- Keeps a cable plug from rattling inside a hollow arm of a rover's suspension.
- The plug is 13 mm across and 25 mm long. The arm's bore is 26 mm, and the plug should lie on its axis.
- A 6 mm cable leaves one end of the plug and two thinner leads the other. Both ends must stay free.
- It goes in by hand together with the plug, and must come out again when the wheel unit is changed.
- The only load is the plug's 4 g, shaken on rough ground. The bore is closed against rain.
- Eight a year.

The gap around the plug is 6.5 mm. A soft ring can fill it, centre the plug and grip by its own springiness, so nothing has to be glued and the plug pulls out again.

I cut the ring by laser from 10 mm foam sheet; eight pieces a year do not need a die. It is 28 mm outside and 12 mm inside, so its wall is 8 mm when free. In place the wall is pressed to 6.5 mm, or by 19%. That holds a plug of 4 g and still lets a hand push it in.

The sheet's thickness gives a length of 10 mm. On a 25 mm plug this covers the middle and leaves both ends free for the cables.

CAD program (FreeCAD, mm):

```python
"""Plug sleeve. Foam beds the column's plug in a side stub"""

import FreeCAD as App
import Part
from FreeCAD import Vector

BEAM_D = 32
BEAM_WALL = 3
SIDE_STUB_L = 84
COLUMN_PLUG = (13, 25)


def tube(outside, inside, length):
    outer = Part.makeCylinder(outside / 2, length)
    return outer.cut(Part.makeCylinder(inside / 2, length))


SIDE_STUB = (SIDE_STUB_L, BEAM_D - 2 * BEAM_WALL)

sleeve = tube(SIDE_STUB[1] + 2, COLUMN_PLUG[0] - 1, 10)

result = sleeve
Part.show(result)
```
